The battery of a small satellite needs a seat in the stack of circuit boards. The pack is 29.5 (x) by 35 (y) by 20 mm high, with its edges along y rounded to 2.5 mm, weighs 46 g and is glued down; the seat should also keep it from sliding along x. Launch peaks at 42 g, so expect 19 N from any side.

Measure from the stack's axis. Four M2 rods pass at (±17, ±17), with 4 mm spacers clamping above and below. The stack slides into a 41.28 mm square bore. Cables run up the middle of the front and back edges (±y) and need a way 10 mm wide and 2.5 mm deep there.

A 24 mm square film heater of 0.4 W is stuck underneath, and its heat has to reach the whole pack. We build 20 a year.

Heat has to spread from a 24 mm film to a 35 mm pack, which speaks for metal. A flat blank with two bends needs no tooling of its own, so I have it laser-cut from 1.52 mm 5052-H32, which takes a 1.6 mm inside bend.

The floor is 40 mm square, which leaves 0.6 mm a side in the bore, with 2.4 mm holes for the rods and notches 10 x 2.8 mm for the cables. Two tabs, 16 mm wide, stand up 0.3 mm from the pack's sides, which leaves room for a lining. They fit between the rods, and 2 mm relief slots beside them run past the start of the bend so that the corners do not tear.

The tabs end 10 mm above the underside. If one took all 19 N at its tip, 9.2 mm above the middle of the floor's thickness, the foot of its bend would see 19 x 9.2 / (16 x 1.52² / 6) = 28 MPa, far below yield.

Bare, the tabs would come too late: they stand 15.05 mm from the axis and the spacers 17 - 2 = 15.0 mm, so a pack that slid would meet the spacers 0.05 mm sooner. I therefore have each tab lined with polyimide tape, inside and over its top edge, before the pack goes in. That takes 0.2 mm a tab, or a layer more or less where the bends came out differently, until 29.7 mm is left between the linings. That leaves 0.1 mm play a side and puts the linings 0.15 mm inside the spacers. The 2.4 mm holes, though, let the tray sit 0.2 mm off centre on its M2 rods, which would undo this. So 0.2 mm shims must stand in the 0.25 mm gaps between the pack and the four spacers above the floor while the rods' nuts are tightened, and come out after. The pack is at most 0.2 mm from either lined tab, wherever it was glued between them, and the tabs then stop the pack first.

The part in CadQuery (millimetres):

```python
"""Battery tray."""

import math

import cadquery as cq

CARD = 40
CARD_R = 2
CARD_NOTCH = (10, 2.8)
ROD_XY = 17
SHELF_T, TRAY_R, TRAY_TAB_W, TRAY_TAB_H, TRAY_RELIEF = 1.52, 1.6, 16, 10, 2
BATTERY_W = 29.5
BATTERY_PLAY = 0.3  # the tabs' lining of polyimide tape takes up 0.2 of it
BOTH = (1, -1)


def four(x, y):
    return [(i * x, j * y) for i in BOTH for j in BOTH]


def card(thickness):
    """The stack's outline, with a cable way at the front and at the back."""
    notches = (
        cq.Workplane("XY")
        .pushPoints([(0, CARD / 2), (0, -CARD / 2)])
        .rect(CARD_NOTCH[0], 2 * CARD_NOTCH[1])
        .extrude(thickness)
        .edges("|Z")
        .fillet(1)
    )
    return (
        cq.Workplane("XY")
        .rect(CARD, CARD)
        .extrude(thickness)
        .edges("|Z")
        .fillet(CARD_R)
        .cut(notches)
    )


TRAY_X = BATTERY_W / 2 + BATTERY_PLAY  # inside of the tray's tabs
BEND_X, BEND_Z = TRAY_X - TRAY_R, SHELF_T + TRAY_R  # centre of the tabs' bend


def tray_floor():
    return (
        card(SHELF_T)
        .pushPoints([(k * (BEND_X + CARD / 2), 0) for k in BOTH])
        .rect(CARD, TRAY_TAB_W)
        .cutBlind(SHELF_T)
        .pushPoints(four(BEND_X + CARD / 4, (TRAY_TAB_W + TRAY_RELIEF) / 2))
        .slot2D(CARD / 2 + TRAY_RELIEF, TRAY_RELIEF)
        .cutBlind(SHELF_T)
        .pushPoints(four(ROD_XY, ROD_XY))
        .circle(2.4 / 2)
        .cutBlind(SHELF_T)
    )


def bend_middle(radius):
    """The point halfway round the bend."""
    d = radius * math.sqrt(0.5)
    return (BEND_X + d, BEND_Z - d)


tab = (
    cq.Workplane("XZ")
    .moveTo(BEND_X, 0)
    .threePointArc(bend_middle(TRAY_R + SHELF_T), (TRAY_X + SHELF_T, BEND_Z))
    .lineTo(TRAY_X + SHELF_T, TRAY_TAB_H)
    .lineTo(TRAY_X, TRAY_TAB_H)
    .lineTo(TRAY_X, BEND_Z)
    .threePointArc(bend_middle(TRAY_R), (BEND_X, SHELF_T))
    .close()
    .extrude(TRAY_TAB_W / 2, both=True)
)

result = tray_floor().union(tab).union(tab.mirror("YZ"))
```
